An aluminium carriage has to trip an inductive switch at the end of its travel, and the switch sees steel within 2.5 mm, but aluminium only within about 1 mm. From an M3 thread in the carriage's underside, 6 mm from its leading edge, the switch at the end of travel covers 8 to 16 mm ahead and 5 mm to each side, with its top 2 mm below that underside; on one side a rail slider's straight flank runs alongside, 5 mm from the thread's axis, and ends 2.5 mm short of the switch. Nothing may touch as it passes, and 450 are wanted a year.

A flat steel tongue under the carriage is enough. It is 1 mm thick, so it passes 1 mm above the switch: half the gap stays free, and the distance is well inside the 2.5 mm range.

It reaches 16 mm ahead of its screw, to the far edge of the switch, and so covers the sensing face at the end of travel, all but 0.2 mm along each side. One screw would let it swing. At 9.6 mm wide its edge lies 0.2 mm from the slider's flank, which stops it from turning, so no second screw or pin is needed.

DC01 sheet is laser-cut with 1.5 mm corners and a 3.4 mm hole, tumbled to take off the burr that would use up the gap, and zinc plated against rust. There is no fold, so its height depends only on the sheet's thickness.

CAD program (CadQuery, mm):

```python
"""Home flag."""

import cadquery as cq

CLEARANCE = {2: 2.4, 3: 3.4, 4: 4.5, 5: 5.5}
FLAG_W = 9.6
FLAG_Y = (-4, 16)
FLAG_T = 1


def make_home_flag():
    """Passes 1 mm over the bank's home switch; the slider beside it keeps it from turning."""
    return (
        cq.Workplane("XY")
        .center(0, sum(FLAG_Y) / 2)
        .rect(FLAG_W, FLAG_Y[1] - FLAG_Y[0])
        .extrude(FLAG_T)
        .edges("|Z")
        .fillet(1.5)
        .cut(cq.Workplane("XY").circle(CLEARANCE[3] / 2).extrude(FLAG_T))
    )


result = make_home_flag()
```
